A tube cutter's wheel turns on a needle bearing that has no inner ring, so its needles roll directly on this pin. Take the outer face of the first cheek as zero.

- Two steel cheeks, 1.4 mm thick, have their outer faces at 0 and 14 mm. Their holes are 5.03 mm. The first is countersunk 0.5 mm deep at 45°.
- The bearing is for a 5 mm shaft. Its needles cover about 6.8 mm, centred at 7 mm.
- The load is 1,250 N across the pin.
- At full opening the pin's ends enter notches that allow 3.4 mm outside each cheek and 5 mm around the axis.
- Fitters change the wheel on site: the pin must come out to one side with a pocket tool, and must not work loose in use.
- 50,000 a year, plus spares.

As a raceway the surface must be hard, while the core should stay tough in bending. Case-hardening steel 16MnCr5 at 60 HRC gives both. The shank is ground to 4.99 mm.

Bending is 625 x (6.3 - 1.7) / 12.2 = 236 MPa, with 12.2 mm³ for the shank's section.

One end has a head of 8 x 1.3 mm, small enough for the notch and for cold heading. The 0.5 mm radius under it relieves the corner and lies in the cheek's countersink. The other end has a groove 4 mm across and 0.8 mm wide for a standard E-clip, which pliers or a small screwdriver remove. The groove starts at 14.3 mm, outside the second cheek, so the cheek bears on full shank. At 17 mm long, the pin ends 3 mm beyond that cheek, within the notch.

The part in CadQuery (millimetres):

```python
"""Wheel pin."""

import cadquery as cq

PIN_D = 4.99
PIN_L = 17
PIN_HEAD_D = 8
PIN_HEAD_T = 1.3
PIN_ROOT_R = 0.5
PIN_EDGE_R = 0.6
CLIP_GROOVE = 4
CLIP_GROOVE_W = 0.8
CLIP_PLAY = 0.3
SLIDE_H = 14


def ring(bore, outside, thickness):
    return cq.Workplane("XY").circle(outside / 2).circle(bore / 2).extrude(thickness)


def wheel_pin_profile(d):
    """Head and shank as (radius, z), from the face under the head."""
    head = PIN_HEAD_D / 2
    return (
        cq.Workplane("XZ")
        .moveTo(0, -PIN_HEAD_T)
        .lineTo(head - PIN_EDGE_R, -PIN_HEAD_T)
        .tangentArcPoint((head, -PIN_HEAD_T + PIN_EDGE_R), relative=False)
        .lineTo(head, 0)
        .lineTo(d / 2 + PIN_ROOT_R, 0)
        .tangentArcPoint((d / 2, PIN_ROOT_R), relative=False)
        .lineTo(d / 2, PIN_L - PIN_EDGE_R)
        .tangentArcPoint((d / 2 - PIN_EDGE_R, PIN_L), relative=False)
        .lineTo(0, PIN_L)
        .close()
    )


pin = wheel_pin_profile(PIN_D).revolve(360, (0, 0, 0), (0, 1, 0))
pin = pin.cut(
    ring(CLIP_GROOVE, PIN_HEAD_D, CLIP_GROOVE_W).translate((0, 0, SLIDE_H + CLIP_PLAY))
)

result = pin
```
